The black centre strip of a toy rover's shell, styled as an engine, takes a hand's 100 N at y 0.

Millimetres; x from the middle, y rearward, z from the floor. The wings' edges stand at x ±15.6 (y 0, z 69.5) and close 1.3° a side rearward. Their 4.4 bosses end at z 56.6, at (±23, −28) and (±23, 30), with pilots for 2.2 screws. The nose ends on a 40 radius about (0, −83); below z 67 it slants back to y −34 at z 55.

Underneath go a board with its top at z 62.6 and holes at (−5, −13) and (5, 7), a microphone at (0, 16.6), and a light guide with windows 6.2 × 2.3 at (±9.3, −41) and a tail to be cemented at y −21 to −19, z 66.95. A nozzle 26.8 across sits on the rear face at y 53, z 54.7, with a central screw and a 2 mm peg 7.5 above it. The hull's rim passes under that face at z 49.9.

Indoors; 100,000 a year.

The hand's load has to reach four bosses outside the strip, so the spine is an upturned channel with a lug under each boss. It is injection moulded in black ABS, with deck and side walls 1.6 mm thick. Between the lugs, 58 mm apart, the 14.5 mm walls alone see 1,450 N mm / 112 mm³ = 13 MPa.

The lugs hang below the bosses, so a push on the deck pulls on the screws, about 26 N each. Two gussets per lug keep its root under 10 MPa; a bare 1.6 mm plate would bend.

The mock engine is moulded in one with the deck: two rocker covers with rivets, four bolts and a fan. Covers and fan are cored from below to avoid thick lumps. A core in only 12 of a cover's 34 mm would leave 3.8 mm of solid ABS at the ends, and a plain round one under the fan a rim 3.3 mm thick, twice the wall; both would show sinks and cool slowly. So the cores follow the covers and the fan's rim and hub 1.6 mm under their skin, and the board's bosses and the pad for the light guide's tail reach up to the cores' roofs. The covers stand 3.7 mm apart on their plinth, so that the bosses run into their inner walls; 2 mm closer, the mould would need a blade of steel 0.1 mm thin between boss and wall. The microphone gets a 1.6 mm port. The core fills the channel from below, and one slide forms the rear face with the nozzle's two holes.

CAD program (CadQuery, mm):

```python
"""Spine."""

import math
import cadquery as cq

WALL, THIN, RIB = 2, 1.6, 1.2
DRAFT, FINE, SHUT_OFF = 1, 0.6, 4  # degrees; the last where the mould's halves shut on each other
CORNER_R = 0.8
PLAY, SEAM, LEAD_IN = 0.2, 0.1, 0.3
FAR = 120  # reach of cutting bodies
SMALL_PILOT = 1.75
SMALL_CLEAR = 2.5
SMALL_BOSS = 4.4
WING_Z = 63.5
WING_FRONT_Y = -32.5
WING_REAR_Y = 38
NOSE_ARCS = [(60, 20), (24, 68)]
REAR_ARC = (26, 55)
SWEEP = 1.3
SPINE_W, SPINE_END_Y, SPINE_FOOT_Z = 15.5, 53, 55  # half width at y = 0
RIM_LIFT, LEDGE_LIFT, DECK_LIFT, RIM_W, TROUGH_INSET = 6, 4.9, 3.5, 1, 2.1  # lifts are above the wing's side line at the spine
SPINE_RISE = 2.5  # the dihedral lifts the side line by this at the spine
DECK_Z = WING_Z + SPINE_RISE + DECK_LIFT
DECK_BREAK_Y, DECK_END_Z, HUMP_R, HUMP_Z = 19, 60.5, 14.4, 54.7
SEAM_Y, SEAM_R, SEAM_SLANT = -43, 40, [(-46.8, 67), (-34, 55)]
FAN_Y, FAN_BASE_D, FAN_TOP_D, FAN_H, FAN_BORE, FAN_DEPTH, FAN_HUB_D, FAN_BLADES = -29.7, 21.6, 15.4, 2.8, 11.6, 1.8, 6.6, 12
FAN_FUNNEL, FAN_HUB_R = 40, 0.9
COVER_OUTLINE, COVER_H, COVER_TAPER = [(1.6, -16.5), (13, -16.5), (13, 17.5), (7, 17.5), (1.6, 12.6)], 2.2, 18
COVER_CORE = [(3.6, -14.5), (13, -14.5), (13, 15.5), (7.8, 15.5), (3.6, 11.7)]  # 2 inside the outline, which leaves 1.6 at the core's roof, as the covers taper
COVER_FLANK_XS, COVER_RIB_X, COVER_RIB_W, COVER_RIB_H = (9.2, 12.4), 8.3, 1.4, 0.4
PLINTH_OUTLINE, PLINTH_H, PLINTH_R = [(-0.3, -18.4), (10, -18.4), (10, 18.9), (6, 18.9), (-0.3, 17.3)], 0.4, 5
RIVET_X, RIVET_PITCH, RIVETS, RIVET_D = 11.7, 6.1, 5, 2.8
BOLT_X, BOLT_YS, BOLT_D, BOLT_H = 8.9, (-19.8, 20), 4, 1.5
MIC_Y, MIC_RING_D, MIC_PORT = 16.6, 4.2, 1.6
WINDOW_X, WINDOW_Y, WINDOW_L, WINDOW_W, WINDOW_R = 9.3, -41, 6.2, 2.3, 0.9
SPINE_LUGS, SPINE_LUG_W, LUG_W, GUSSET_H = [(23, -28), (23, 30)], 11, 7, 5
NOZZLE_R = 13.7
NOZZLE_PEG_R = 7.5
PEG_D = 2
BULKHEAD_Z = 50
GUIDE_Z = DECK_Z - THIN - 0.95
GUIDE_PAD = (9, 2)
GUIDE_TAIL_Y = -18.8
LIGHT_BOARD_Z = 61
LIGHT_BOARD_SCREWS = [(-5, -13), (5, 7)]
BOARD_T = 1.6


def lean(height, angle=DRAFT):
    return height * math.tan(math.radians(angle))


def both(points):
    return [(side * x, y) for x, y in points for side in (-1, 1)]


def post(at, root_z, tip_z, tip_d, angle=FINE):
    """A round boss or core pin that narrows from its root to its tip."""
    root, up = cq.Vector(*at, root_z), cq.Vector(0, 0, math.copysign(1, tip_z - root_z))
    height = abs(tip_z - root_z)
    if angle:
        return cq.Workplane(obj=cq.Solid.makeCone(tip_d / 2 + lean(height, angle), tip_d / 2, height, root, up))
    return cq.Workplane(obj=cq.Solid.makeCylinder(tip_d / 2, height, root, up))


def pilot(at, mouth_z, end_z, d, angle=FINE):
    """A cored hole of this size at its mouth, which has a lead-in."""
    hole = post(at, mouth_z, end_z, d - 2 * lean(abs(end_z - mouth_z), angle), angle)
    return hole.union(post(at, mouth_z, mouth_z + math.copysign(LEAD_IN, end_z - mouth_z), d - 2 * lean(LEAD_IN, 2 * angle), 45))


def domed(boss, radius):
    """An upright boss with its top edge rounded."""
    return boss.faces(">Z").edges().fillet(radius)


def block(xs, ys, root_z, tip_z, angle=FINE):
    """A pad or rib of these sizes at its root, which narrows to its tip."""
    length, width = abs(xs[1] - xs[0]), abs(ys[1] - ys[0])
    inset = lean(abs(tip_z - root_z), angle)
    return (
        cq.Workplane("XY", origin=(sum(xs) / 2, sum(ys) / 2, root_z))
        .rect(length, width)
        .workplane(offset=tip_z - root_z)
        .rect(length - 2 * inset, width - 2 * inset)
        .loft(ruled=True)
    )


def across(points, half=FAR):
    """A side outline of (y, z) points, drawn out across the rover."""
    return cq.Workplane("YZ", origin=(-half, 0, 0)).polyline(points).close().extrude(2 * half)


def lengthwise(points):
    """A cross-section of (x, z) points, drawn out along the rover."""
    return cq.Workplane("XZ", origin=(0, FAR, 0)).polyline(points).close().extrude(2 * FAR)


def slab(half, z, angle, sweep=0):
    """All between two side planes, each this far from the middle at y = 0 and height z; they close upward by angle and rearward by sweep."""
    ends = [[cq.Vector(side * (half - lean(y, sweep) - lean(h - z, angle)), y, h) for side, h in ((-1, 0), (1, 0), (1, 80), (-1, 80))] for y in (-FAR, FAR)]
    return cq.Workplane(obj=cq.Solid.makeLoft([cq.Wire.makePolygon(end, close=True) for end in ends], True))


def under_profile(lift):
    """All that lies under the wings' side line, raised by lift."""
    level = WING_Z + SPINE_RISE + lift
    rear_r, rear_turn = REAR_ARC[0] + lift, math.radians(REAR_ARC[1])
    rear_end, rear_mid, rear_start = [
        (WING_REAR_Y - 1 + rear_r * math.sin(a), level - rear_r * (1 - math.cos(a))) for a in (rear_turn, rear_turn / 2, 0)
    ]
    y, z, turned = WING_FRONT_Y + 0.5, level, 0
    outline = (
        cq.Workplane("YZ", origin=(-FAR, 0, 0))
        .moveTo(rear_end[0], 0)
        .lineTo(*rear_end)
        .threePointArc(rear_mid, rear_start)
        .lineTo(y, z)
    )
    for radius, angle in NOSE_ARCS:
        r, turn = radius + lift, math.radians(angle)
        center_y, center_z = y + r * math.sin(turned), z - r * math.cos(turned)
        middle, end = [(center_y - r * math.sin(a), center_z + r * math.cos(a)) for a in (turned + turn / 2, turned + turn)]
        outline = outline.threePointArc(middle, end)
        (y, z), turned = end, turned + turn
    return outline.lineTo(y - z / math.tan(turned), 0).close().extrude(2 * FAR)


def under_deck(depth):
    """All under the deck and the jet's hump, or this far under their skin."""
    fall = (DECK_Z - DECK_END_Z) / (SPINE_END_Y - DECK_BREAK_Y)
    slope = across([(-FAR, 0), (FAR, 0), (FAR, DECK_Z - depth - fall * (FAR - DECK_BREAK_Y)), (-FAR, DECK_Z - depth + fall * (FAR + DECK_BREAK_Y))], FAR + 1)
    hump = cq.Workplane(cq.Plane((0, DECK_BREAK_Y - 5, HUMP_Z), (0, 0, -1), (0, 1, 0))).circle(HUMP_R - depth).extrude(FAR / 2)
    return under_profile(DECK_LIFT - depth).intersect(slope).union(hump)


def ledge_cut():
    return slab(SPINE_W - RIM_W, DECK_Z, -FINE, SWEEP).cut(under_profile(LEDGE_LIFT))


def cheek_side(gap):
    """All ahead of the rear edges of the nose's cheeks."""
    (y0, z0), (y1, z1) = SEAM_SLANT
    return across([(-FAR, 0), (y1 + gap + lean(z1, SHUT_OFF), 0), (y1 + gap, z1), (y0 + gap, z0), (-FAR, z0)], 2 * SPINE_W)


def nose_side(gap):
    """All ahead of the seam between nose and spine."""
    return post((0, SEAM_Y - SEAM_R), 0, FAR, 2 * (SEAM_R + gap), 0).union(cheek_side(gap))


def spine_room():
    """The hollow under the deck, up to the rear bulkhead."""
    front_of_bulkhead = across([(-FAR, 0), (SPINE_END_Y - THIN + lean(HUMP_Z, FINE), 0), (SPINE_END_Y - THIN - lean(FAR - HUMP_Z, FINE), FAR), (-FAR, FAR)])
    room = slab(SPINE_W - THIN, DECK_Z, FINE, SWEEP).intersect(under_deck(THIN)).intersect(front_of_bulkhead)
    return (
        room.edges()
        .filter(lambda e: e.positionAt(0.5).z > SEAM and abs(e.positionAt(0.5).x) > HUMP_R - WALL)  # along the side walls
        .fillet(CORNER_R)
    )


def lug(wall_x, at, z, width):
    """A flat lug from the right side wall out round a screw."""
    tip = at[0] + LUG_W / 2
    return (
        cq.Workplane("XY", origin=((wall_x + tip) / 2, at[1], z))
        .rect(tip - wall_x, width)
        .extrude(THIN)
        .edges("|Z and >X")
        .fillet(2)
    )


def gusset(wall_x, tip_x, ys, z):
    """A rib that stands on a lug and leans against the wall."""
    side = lengthwise([(wall_x, z), (tip_x, z), (wall_x, z + GUSSET_H)])
    return block((2 * wall_x - tip_x, tip_x), ys, z, z + GUSSET_H).intersect(side)


def rounded(outline, radius):
    """A cover's outline with its inner corners rounded."""
    return cq.Sketch().polygon([*outline, outline[0]]).vertices("<X").fillet(radius)


spine = (
    slab(SPINE_W, DECK_Z, FINE, SWEEP)
    .intersect(under_profile(RIM_LIFT))
    .cut(ledge_cut())
    .cut(slab(SPINE_W - TROUGH_INSET, DECK_Z, -DRAFT, SWEEP))
    .union(slab(SPINE_W - RIM_W - LEAD_IN, DECK_Z, FINE, SWEEP).intersect(under_deck(0)))
    .intersect(
        cq.Workplane("XY", origin=(0, -FAR, SPINE_FOOT_Z))
        .box(2 * FAR, FAR + SPINE_END_Y, FAR - SPINE_FOOT_Z, centered=(True, False, False))
    )
)
tail = across([(SPINE_END_Y - 2 * THIN, SPINE_FOOT_Z), (SPINE_END_Y, SPINE_FOOT_Z), (SPINE_END_Y, BULKHEAD_Z), (SPINE_END_Y - 2 * THIN, BULKHEAD_Z)])
spine = (
    spine.union(tail.intersect(slab(NOZZLE_R - WALL, SPINE_FOOT_Z, -2 * DRAFT)))
    .cut(spine_room())
    .cut(nose_side(SEAM))
)

# mock engine: two rocker covers on a plinth, cored from below, each with a rib and a row of rivets on its sloping flank; four bolts
base, top = DECK_Z - LEAD_IN, DECK_Z + COVER_H
plinth = (
    cq.Workplane("XY", origin=(0, 0, base))
    .polyline(PLINTH_OUTLINE)
    .close()
    .extrude(PLINTH_H + LEAD_IN)
    .edges("|Z and <X and <Y")
    .fillet(PLINTH_R)
)
spine = spine.union(plinth.mirror("YZ", union=True))

rib_inset = lean(COVER_RIB_H, COVER_TAPER)
section = lengthwise([
    (0, base),
    (COVER_FLANK_XS[1], base),
    (COVER_FLANK_XS[1], DECK_Z + SEAM),
    (COVER_FLANK_XS[0], top),
    (COVER_RIB_X + COVER_RIB_W / 2, top),
    (COVER_RIB_X + COVER_RIB_W / 2 - rib_inset, top + COVER_RIB_H),
    (COVER_RIB_X - COVER_RIB_W / 2 + rib_inset, top + COVER_RIB_H),
    (COVER_RIB_X - COVER_RIB_W / 2, top),
    (0, top),
])
right_cover = (
    cq.Workplane("XY", origin=(0, 0, base))
    .placeSketch(rounded(COVER_OUTLINE, 4.5))
    .extrude(2 * COVER_H, taper=COVER_TAPER)
    .intersect(section)
)
spine = spine.union(right_cover.mirror("YZ", union=True))
under_flank = section.translate((-0.6, 0, SEAM - THIN))  # 1.6 under the sloping flank
right_core = (
    cq.Workplane("XY", origin=(0, 0, DECK_Z - THIN))
    .placeSketch(rounded(COVER_CORE, 2.5))
    .extrude(COVER_H, taper=DRAFT)
    .intersect(under_flank)
)
spine = spine.cut(right_core.mirror("YZ", union=True))

rivet = cq.Solid.makeCone(RIVET_D / 2 + 0.1, RIVET_D / 2 - 0.5, 1.8)
spine = spine.union(
    cq.Workplane("XY", origin=(0, 0, base))
    .rarray(2 * RIVET_X, RIVET_PITCH, 2, RIVETS)
    .eachpoint(lambda loc: rivet.moved(loc), True)
)
for at in both([(BOLT_X, y) for y in BOLT_YS]):
    spine = spine.union(domed(post(at, DECK_Z - 1.2, DECK_Z + BOLT_H, BOLT_D - 0.4, 8), BOLT_H / 2))
for at in both([(BOLT_X, BOLT_YS[1])]):
    spine = spine.cut(post(at, DECK_Z + BOLT_H, DECK_Z + 0.9, BOLT_D / 2 - 0.6, 20))

# microphone ring and port
spine = (
    spine.union(post((0, MIC_Y), DECK_Z - LEAD_IN, DECK_Z + 1.2, MIC_RING_D, 5))
    .cut(post((0, MIC_Y), DECK_Z + 1.2, DECK_Z + 0.5, MIC_PORT, 40))
    .cut(post((0, MIC_Y), DECK_Z + 1.2, DECK_Z - WALL, MIC_PORT, 0))
)

# mock intake fan
floor = DECK_Z + FAN_H - FAN_DEPTH
cone = math.degrees(math.atan((FAN_BASE_D - FAN_TOP_D) / 2 / FAN_H))
spine = (
    spine.union(post((0, FAN_Y), DECK_Z - 0.9, DECK_Z + FAN_H, FAN_TOP_D, cone))
    .cut(post((0, FAN_Y), DECK_Z + FAN_H, floor, FAN_BORE, FAN_FUNNEL))
    .union(domed(post((0, FAN_Y), floor, DECK_Z + FAN_H - LEAD_IN, FAN_HUB_D - 1, 20), FAN_HUB_R))
)
blade = (
    cq.Workplane("YZ", origin=(FAN_HUB_D / 2 - 0.6, 0, 0))
    .polyline([(-0.7, floor), (0.5, floor), (0.35, floor + 1), (-0.15, floor + 1)])
    .close()
    .extrude((FAN_BORE - FAN_HUB_D) / 2 + 1.6)
)
for i in range(FAN_BLADES):
    spine = spine.union(blade.rotate((0, 0, 0), (0, 0, 1), i * 360 / FAN_BLADES).translate((0, FAN_Y, 0)))
# its core runs up into the rim and into the hub, 1.6 under their skin
crest = floor - 0.6
fan_core = post((0, FAN_Y), DECK_Z - 2 * THIN, crest, FAN_TOP_D + 0.5, cone).cut(post((0, FAN_Y), crest, floor - THIN, FAN_BORE + 1.5, FAN_FUNNEL))
spine = spine.cut(fan_core).cut(post((0, FAN_Y), DECK_Z - THIN, DECK_Z + FAN_H - LEAD_IN - THIN, FAN_HUB_D - 2 * THIN, 20))

windows = (
    cq.Workplane("XY", origin=(0, WINDOW_Y, GUIDE_Z))
    .pushPoints([(-WINDOW_X, 0), (WINDOW_X, 0)])
    .rect(WINDOW_L + 2 * SEAM, WINDOW_W + 2 * SEAM)
    .extrude(DECK_Z - PLAY + 1 - GUIDE_Z)
    .edges("|Z")
    .fillet(WINDOW_R + SEAM)
)
spine = spine.cut(windows)
# the light guide's tail is cemented here; the pad reaches the roof of the fan's core
spine = spine.union(block((-GUIDE_PAD[0] / 2, GUIDE_PAD[0] / 2), (GUIDE_TAIL_Y - GUIDE_PAD[1] - PLAY, GUIDE_TAIL_Y - PLAY), DECK_Z - SEAM, GUIDE_Z))

# gusseted lugs under the wings, bosses for the deck board, holes for the nozzle
for x, y in SPINE_LUGS:
    wall_x = SPINE_W - lean(y, SWEEP) - 0.6
    bracket = lug(wall_x, (x, y), SPINE_FOOT_Z, SPINE_LUG_W)
    for edge in (y - SPINE_LUG_W / 2, y + SPINE_LUG_W / 2):
        bracket = bracket.union(gusset(wall_x, x + RIB, (edge, edge - math.copysign(THIN, edge - y)), SPINE_FOOT_Z + THIN))
    bracket = bracket.cut(post((x, y), SPINE_FOOT_Z, SPINE_FOOT_Z + THIN, SMALL_CLEAR, 0))
    spine = spine.union(bracket.mirror("YZ", union=True))
for at in LIGHT_BOARD_SCREWS:
    spine = spine.union(post(at, top - 1, LIGHT_BOARD_Z + BOARD_T, SMALL_BOSS))  # from the roofs of the covers' cores
    spine = spine.cut(pilot(at, LIGHT_BOARD_Z + BOARD_T, DECK_Z, SMALL_PILOT))
nozzle_holes = (
    cq.Workplane("XZ", origin=(0, SPINE_END_Y + 1.5 * THIN, HUMP_Z))
    .circle(SMALL_CLEAR / 2)
    .moveTo(0, NOZZLE_PEG_R)
    .circle(PEG_D / 2 + SEAM)
    .extrude(3 * THIN)
)
spine = spine.cut(nozzle_holes)

result = spine
```
